The moving plate of a spring-applied brake in a servo motor: springs push it on a friction disc, and a magnet pulls it back 0.2 mm.

- Datum: the magnet's face and the shaft axis.
- Magnet: poles from 13 to 26 mm and from 39 to 52 mm diameter; flux about 0.4 mWb.
- Springs: six, 4 mm across, on a 45 mm circle at 0°, 60° and so on; 138 N together.
- Three fixed posts, 5 mm, on the same circle at 30°, 150° and 270°, guide it and take its torque of 0.95 N m.
- Friction ring on the far side: 30 to 39 mm.
- The disc's hub, 17.6 mm across, begins 2.8 mm from the magnet's face and may sit 0.8 mm nearer. As the linings wear, this plate comes up to 0.2 mm closer to it. The shaft is 11.8 mm.
- Four leads, 0.9 mm thick, pass at 90°, 25.5 mm out.
- 400 a year, in dry air.

It has to carry flux, so it is mild steel, S235: laser-cut from 3 mm sheet and ground to 2.8 mm, since a 0.2 mm gap needs flat faces.

The thickness comes from the magnet. All the flux crosses the ring at 26 mm diameter: 0.4 mWb over π x 26 x 2.8 = 229 mm² is 1.75 T, close to saturation. A thinner plate would lose pull.

The outside is 52 mm and the bore 13 mm, to cover both poles. On the disc side a recess, 19 mm wide and 1.4 mm deep, lets the hub sit 0.8 mm nearer and still leaves 0.2 mm when the linings have worn. Some 38% of the inner pole's flux enters inside that diameter; over π x 19 x 1.4 = 84 mm² that is 1.8 T, so the recess can hardly be deeper.

Three slots, 5.4 mm wide and open to the rim, run on the posts with 0.2 mm a side. The torque puts only 0.95 / 0.0225 = 42 N on them together. A round notch of 2 mm radius lets the leads by.

The part in build123d (millimetres):

```python
"""Brake armature. z = 0 is its face toward the magnet, 0.2 mm from the magnet's own face when a new brake is on; z points to the disc."""

from functools import cache
from math import cos, radians, sin
from build123d import *

BRAKE_D = 52
BRAKE_BORE = 13
BRAKE_CIRCLE = 45
LEAD_SLOT = 4
ARMATURE_T = 2.8
SPACER_D, SPACER_PLAY = 5, 0.4
HUB_ROOM_D = 19
HUB_ROOM_DEPTH = 1.4


def polar(radius, angle):
    return radius * cos(radians(angle)), radius * sin(radians(angle))


def ring(radius, count, start=0):
    return [polar(radius, start + 360 * k / count) for k in range(count)]


def outline(corners, plane=Plane.XY):
    """A polygon; a corner's third number is a chamfer, or a radius if it is negative."""
    with BuildSketch(plane) as sketch:
        Polygon(*[corner[:2] for corner in corners], align=None)
        for x, y, *ease in corners:
            if ease:
                corner = sketch.vertices().sort_by_distance((x, y, 0))[0]
                chamfer(corner, ease[0]) if ease[0] > 0 else fillet(corner, -ease[0])
    return sketch.sketch


def section(turned):
    """The half section of a turned outline."""
    return outline([(d / 2, *rest) for d, *rest in turned], Plane.XZ)


@cache
def hole(d, depth, pilot=0.0, beyond=0.0):
    """The room of a hole from z = 0 down; with a pilot, that drill goes further and leaves its point."""
    floor = [(pilot, -depth), (pilot, -depth - beyond), (0, -depth - beyond - 0.3 * pilot)] if pilot else [(0, -depth)]
    with BuildPart() as room:
        revolve(section([(0, 0), (d, 0), (d, -depth), *floor]), Axis.Z)
    return room.part


def down(places, z):
    """Where holes go in from above."""
    return [Location((x, y, z)) for x, y in places]


BRAKE_SPOTS = ring(BRAKE_CIRCLE / 2, 3, 30)
WIRE_NOTCH_R = BRAKE_D / 2 - 0.5


def brake_ring(bore, seat):
    """The plate's outline: a notch for the leads, and three seats. Seats wider than a post are slots open to the rim, others are round holes."""
    with BuildSketch() as sketch:
        Circle(BRAKE_D / 2)
        Circle(bore / 2, mode=Mode.SUBTRACT)
        with Locations((0, WIRE_NOTCH_R)):
            Circle(LEAD_SLOT / 2, mode=Mode.SUBTRACT)
        if seat > SPACER_D:
            with PolarLocations(BRAKE_CIRCLE / 2 + seat / 2, 3, 30):
                SlotCenterToCenter(seat, seat, mode=Mode.SUBTRACT)
        else:
            with Locations(BRAKE_SPOTS):
                Circle(seat / 2, mode=Mode.SUBTRACT)
    return sketch.sketch


with BuildPart() as armature:
    extrude(brake_ring(BRAKE_BORE, SPACER_D + SPACER_PLAY), ARMATURE_T)
    with Locations(down([(0, 0)], ARMATURE_T)):
        add(hole(HUB_ROOM_D, HUB_ROOM_DEPTH), mode=Mode.SUBTRACT)

result = armature.part
```
